A 9 kg battery pack, 160 mm wide and 225 mm long, stands in an opening of a mobile robot's chassis plate and is held up from below. This part keeps it down and upright from above, and takes its full 88 N when the robot is turned over for service. From the plate's upper face, the pack's top is 110 mm up; a soft foam pad, 6 mm thick when free, goes on top and should be squeezed to 4 mm. The terminals and a fuse begin 78 mm from the pack's middle toward one end and must stay open. Cables cross 130 mm above the plate, and the plate ends 107 mm to each side of the pack's middle. The plate has four M4 threads, 192 mm apart across the pack and 110 mm along it. One is needed per robot, 300 a year.

The job is a strap over a box, so I bend a top hat from 1.5 mm DC01 sheet, laser cut and powder coated. Four bends make it, and no tool is needed.

- **Height:** the underside of the crown is 114 mm above the plate: 110 for the pack and 4 for the squeezed pad. The top, at 115.5 mm, stays well under the cables.
- **Width:** 162 mm inside leaves 1 mm beside the pack on each side, so the legs also steady it.
- **Length:** 140 mm, centred, ends 8 mm short of the fuse.
- **Feet:** they end 105 mm from the middle, 2 mm inside the plate's edge, with 4.5 mm holes over the threads.

Upside down, the pack spreads 88 N over a span of 163.5 mm: 88 × 163.5 / 8 = 1.8 N m. On a section 140 × 1.5 mm that is 34 MPa, far below the yield of this soft steel.

The part in FreeCAD (millimetres):

```python
"""Battery cover."""

import math
import FreeCAD as App
import Part
from FreeCAD import Vector

SIDES = (-1, 1)
CLEAR = {3: 3.4, 4: 4.5, 5: 5.5, 6: 6.6}  # clearance holes, ISO 273 medium
CHASSIS_Z = 81
CHASSIS_T = 5
FLOOR_Z = CHASSIS_Z + CHASSIS_T
BATTERY = (160, 225, 160)
BATTERY_Z = 36
CRADLE_HALF = 105
COVER_T = 1.5
COVER_L = 140
COVER_BOLTS = (192, 110)
PAD_T = 4


def corners(size, x=0, y=0):
    """The four places of a rectangular bolt pattern."""
    return [(x + i * size[0] / 2, y + j * size[1] / 2) for i in SIDES for j in SIDES]


def bent(points, thickness, radius, width):
    """A strip bent along points (y, z) of its middle, as wide as width along x."""
    path = [Vector(0, y, z) for y, z in points]
    normals = [Vector(1, 0, 0).cross(b - a).normalize() for a, b in zip(path, path[1:])]
    mitres = [(a + b) * (thickness / 2 / (1 + a.dot(b))) for a, b in zip(normals[:1] + normals, normals + normals[-1:])]
    section = [p - m for p, m in zip(path, mitres)] + [p + m for p, m in zip(path, mitres)][::-1]
    face = Part.Face(Part.makePolygon(section + section[:1]))
    face.translate(Vector(-width / 2, 0, 0))
    strip = face.extrude(Vector(width, 0, 0))

    inner, outer = [], []
    for point, mitre, a, b in zip(path[1:], mitres[1:], normals, normals[1:]):
        inward = mitre * math.copysign(1, a.cross(b).x)
        inner.append(point + inward)
        outer.append(point - inward)
    for places, r in ((inner, radius), (outer, radius + thickness)):
        edges = [e for e in strip.Edges if any((e.CenterOfMass - p).Length < 0.01 for p in places)]
        strip = strip.makeFillet(r, edges)
    return strip


def hat(inside, height, foot, thickness, width):
    """A top-hat section across y: feet on z = 0, the crown's far side at height."""
    y, top, end = (inside + thickness) / 2, height - math.copysign(thickness / 2, height), inside / 2 + thickness + foot
    return bent([(-end, thickness / 2), (-y, thickness / 2), (-y, top), (y, top), (y, thickness / 2), (end, thickness / 2)], thickness, thickness, width)


inside = BATTERY[0] + 2
cover = hat(inside, BATTERY_Z + BATTERY[2] + PAD_T + COVER_T - FLOOR_Z, CRADLE_HALF - inside / 2 - COVER_T, COVER_T, COVER_L)
holes = [Part.makeCylinder(CLEAR[4] / 2, COVER_T + 2, Vector(x, y, -1)) for x, y in corners(COVER_BOLTS[::-1])]
cover = cover.cut(holes)

result = cover
Part.show(result)
```
